At each end of a robot's beam, a welded bracket stops the carriage and anchors its drive belt. This part is the bracket's sole.

Datum: beam's end, mid-width, top face; x runs outward, mm.

- An upright post, 34 wide, stands from x -20 to 0; an anchor plate, also 34 wide, from x -76 to -64. Both reach down to the beam.
- Two ribs, 8 thick, stand on the sole at y 17 to 25 on either side, along its whole length.
- The beam has M12 threads at x -60 and -16, y ±42.
- In a crash, 12.7 kN pushes the post outward at z 78.
- The rails' pads, 20 high, flank the sole from y ±65. Guide blocks pass from y ±60 outward, above z 27, and a switch target begins at x -83.
- Oil mist; 160 a year.

The crash tips the bracket over its outer edge with 12.7 kN x 78 mm = 990 N m. The two inner screws, 60 mm from that edge, each hold about 7.7 kN. They pull 17 mm outside the ribs, which bends a 38 mm strip of the sole to some 144 MPa at 12 mm thickness. An 8 mm plate would see over 320 MPa and yield, so 12 mm of S235 it is.

Two notches, 34.4 wide, let post and anchor pass through to the beam with 0.2 mm on each side. They locate both uprights for welding and leave the underside flush. The outline of 76 x 116 keeps 7 mm from the rails' pads, and the guide blocks pass 15 mm higher than the sole.

It is one flat laser-cut piece, tumbled to break its edges; the whole bracket is zinc plated after welding.

The model, in CadQuery:

```python
"""End bracket foot."""

import cadquery as cq


def grid(xs, ys):
    return [(x, y) for x in xs for y in ys]


def both(v):
    return (-v, v)


def moved(points, du, dv):
    return [(u + du, v + dv) for u, v in points]


CLEAR = {3: 3.4, 4: 4.5, 5: 5.5, 6: 6.6, 8: 9, 10: 11, 12: 13.5, 16: 17.5, 20: 22}
POST_T = 20
POST_W = 34
NOTCH_PLAY = 0.4
BRACKET_L, BRACKET_W, BRACKET_FOOT = 76, 116, 12
BRACKET_BOLTS = moved(grid(both(22), both(42)), -BRACKET_L / 2, 0)


def slab(xs, ys, zs):
    """A block between two values on each axis."""
    return (
        cq.Workplane("XY")
        .box(max(xs) - min(xs), max(ys) - min(ys), max(zs) - min(zs), centered=False)
        .translate((min(xs), min(ys), min(zs)))
    )


def make_end_bracket_foot():
    """Post and anchor stand in its two notches, flush with its underside, and are welded between the gussets."""
    foot = slab((-BRACKET_L, 0), both(BRACKET_W / 2), (0, BRACKET_FOOT)).edges("|Z").fillet(8)
    for xs in ((-POST_T, 0), (-BRACKET_L, BRACKET_FOOT - BRACKET_L)):
        foot = foot.cut(slab(xs, both((POST_W + NOTCH_PLAY) / 2), (0, BRACKET_FOOT)))
    return (
        foot.faces(">Z")
        .workplane(origin=(0, 0, BRACKET_FOOT))
        .pushPoints(BRACKET_BOLTS)
        .hole(CLEAR[12])
    )


result = make_end_bracket_foot()
```
